Each of the two poles in a 500 V DC, 63 A solar combiner box gathers in a brass bar, 81 mm long, 10 wide and 15 high, which needs an insulating support on an earthed steel plate; at two a box that makes 6,000 a year. Taking the plate's face and the bar's centre as datum, the bar's underside lies 13 mm up, two M5 screws with 9.5 mm heads enter the plate 52 mm to either side on the bar's long axis, and the same screws hold down a cover that bears on the bar's top and whose wire tunnels are open below and reach 12.75 mm to either side of that axis, from 14 mm up. The support must keep the bar from shifting when its eight M5 clamp screws are tightened or a wire is pulled, keep it 6 mm in air from earthed metal, and resist fire in a closed box that hangs in air up to 40 °C.

Insulation, fire resistance and 6,000 pieces a year point to injection moulding in flame-retardant PBT with 30% glass. Everything draws straight up or down with 1 degree of draft, so the mould needs no slides.

The bar lies in a seat 1 mm deep with 0.15 mm of play at each side, whose edges take the clamp screws' torque and the wires' pull, while the cover keeps the bar from tipping out. The block is 26 mm wide at its foot and 25.5 at the top, just enough to close the cover's tunnels from below. Ears carry the screws 104 mm apart, which leaves (104 − 81 − 9.5) / 2 = 6.75 mm between bar and screw heads, against the 6 mm asked.

A solid block 14 mm high would sink and cool slowly. Four pockets from below leave 2 mm side walls, 1.5 to 1.9 mm ribs between them and 1.5 mm under the seat. A small pocket in each ear's neck keeps the plastic round the screw hole to a similar thickness.

CAD program (CadQuery, mm):

```python
"""Busbar support."""

import math
import cadquery as cq

M5_HOLE = 5.5
DRAFT = 1
SLOPE = math.tan(math.radians(DRAFT))
BAR_W = 10
WAYS = 8
WAY_PITCH = 10
BAR_L = WAYS * WAY_PITCH + 1
SUPPORT_L = BAR_L + 5
SUPPORT_W = 26
SUPPORT_H = 14
SUPPORT_FIX = 104
SUPPORT_EAR = 10.5
PLASTIC_WALL = 2
BAR_SEAT = 1


def support_outside():
    body = (
        cq.Workplane("XY")
        .placeSketch(cq.Sketch().rect(SUPPORT_L, SUPPORT_W).vertices().fillet(2))
        .extrude(SUPPORT_H, taper=DRAFT)
    )
    ears = (
        cq.Workplane("XY")
        .slot2D(SUPPORT_FIX + SUPPORT_EAR, SUPPORT_EAR)
        .extrude(SUPPORT_H, taper=DRAFT)
    )
    seat = (  # the bar's seat takes the screws' torque and the wires' pull
        cq.Workplane(cq.Plane(origin=(0, 0, SUPPORT_H), xDir=(1, 0, 0), normal=(0, 0, -1)))
        .rect(BAR_L + 0.6, BAR_W + 0.3)
        .extrude(BAR_SEAT, taper=DRAFT)
    )
    return body.union(ears).cut(seat)


pockets = (  # cored from below, between ribs
    cq.Workplane("XY")
    .rarray(BAR_L / 4 + 0.5, 1, 4, 1)
    .rect(BAR_L / 4 - 1, SUPPORT_W - 2 * PLASTIC_WALL)
    .rarray(BAR_L + 8, 1, 2, 1)
    .rect(4.5, SUPPORT_EAR - 2 * PLASTIC_WALL)
    .extrude(SUPPORT_H - PLASTIC_WALL - BAR_SEAT / 2, taper=DRAFT)
    .edges("not <Z")
    .fillet(0.8)
)
holes = (
    cq.Workplane("XY")
    .rarray(SUPPORT_FIX, 1, 2, 1)
    .circle(M5_HOLE / 2 + SUPPORT_H * SLOPE)
    .extrude(SUPPORT_H, taper=DRAFT)
)

result = support_outside().cut(pockets).cut(holes)
```
